In an optical encoder, a glass code disc has to sit on a thin shaft, square to it and centred on its own printed tracks. Heights run from the end face of the upper bearing's inner ring.

- Shaft: Ø7.975, ending at 5.5 mm.
- Upper bearing: 8 × 16 × 5, its inner ring about Ø10.5 outside.
- Encoder housing: its top is at 1.5 mm, with a Ø14 opening round the shaft.
- Code disc: glass, Ø39 with a Ø14 bore, 1.5 mm thick, underside at 3.8 mm. It is shifted by up to 0.1 mm under a camera before it is fixed.
- A round magnet, Ø7.95 × 2.5, stands on the shaft's end and turns with it.
- A detector board lies 13 mm from the axis on one side; a second board covers everything at 12.5 mm.
- 3000 rpm, up to about 110 °C.
- 4,000 a year.

Squareness of the disc's seat matters most. The bore slides over the shaft with 0.025 mm of play, which over 5 mm of length could tip the disc's rim by 0.1 mm, so it is the nose's end face, on the bearing's inner ring, that sets the seat square. That face, bore, spigot and seat are turned in one holding, from aluminium 6061 bar, and the piece is parted off at the spigot's end. Retaining compound in the bore fixes the hub to the shaft; the nose is held down on the ring until it sets.

The piece is a stepped sleeve 7 mm long. Its nose, Ø10, passes through the housing's Ø14 opening with 2 mm to spare all round and rests on the bearing's inner ring, which sets the height. A flange of Ø22 × 1.5 mm carries the glass at 3.8 mm. It runs 0.8 mm above the housing and 2 mm clear of the detector board, and it offers a 4 mm wide ring for the adhesive.

The spigot is Ø13.8 in the disc's 14 mm bore. That leaves the 0.1 mm each way that centring under the camera needs.

The 8 mm bore runs right through and ends 1.5 mm above the shaft. The magnet drops into this collar and is centred by it, so it needs no holder of its own. It has 0.05 mm of play there and is glued in, or it could turn or fall out.

CAD program (build123d, mm):

```python
"""Disc hub.

The brief's heights start at z = 16.5 (DISC_HUB_Z), the end face of the upper bearing's inner ring.
"""

from build123d import *

SMALL_LEAD_IN = 0.3
ENCODER_BEARING = (8, 16, 5)
ENCODER_BEARING_Z = 2.5
ENCODER_SPACER = (15.9, 13.5, 3.1)  # outside, bore, length; between the outer rings
ENCODER_WAVE = (15.6, 12.8, 0.2, 0.9)  # as fitted; 1.6 high when free, it pushes the outer rings apart with 20 N
ENCODER_NOSE_D = 10
ENCODER_WAVE_Z = ENCODER_BEARING_Z + ENCODER_BEARING[2]
ENCODER_SPACER_Z = ENCODER_WAVE_Z + ENCODER_WAVE[3]
DISC_HUB_Z = ENCODER_SPACER_Z + ENCODER_SPACER[2] + ENCODER_BEARING[2]
CODE_Z = 20.3
CODE_BORE = 14
CODE_PLAY = 0.2  # the disc is centred on its tracks within this play before its glue sets
DISC_HUB_D = 22
DISC_HUB_FLANGE_T = 1.5
DISC_HUB_TOP = 23.5


def disc_hub_profile():
    """From the disc's end to the flange, and from the bearing's end to the flange."""
    nose, flange, spigot, back = ENCODER_NOSE_D / 2, DISC_HUB_D / 2, (CODE_BORE - CODE_PLAY) / 2, CODE_Z - DISC_HUB_FLANGE_T
    return ([(spigot - SMALL_LEAD_IN, DISC_HUB_TOP), (spigot, DISC_HUB_TOP - SMALL_LEAD_IN), (spigot, CODE_Z), (flange, CODE_Z)],
            [(nose, DISC_HUB_Z), (nose, back), (flange, back)])


bore, (spigot, nose) = ENCODER_BEARING[0] / 2, disc_hub_profile()
with BuildPart() as hub:
    with BuildSketch(Plane.XZ):
        Polygon((bore + SMALL_LEAD_IN, DISC_HUB_Z), *nose, *spigot[::-1], (bore, DISC_HUB_TOP), (bore, DISC_HUB_Z + SMALL_LEAD_IN), align=None)
    revolve(axis=Axis.Z)

result = hub.part
```
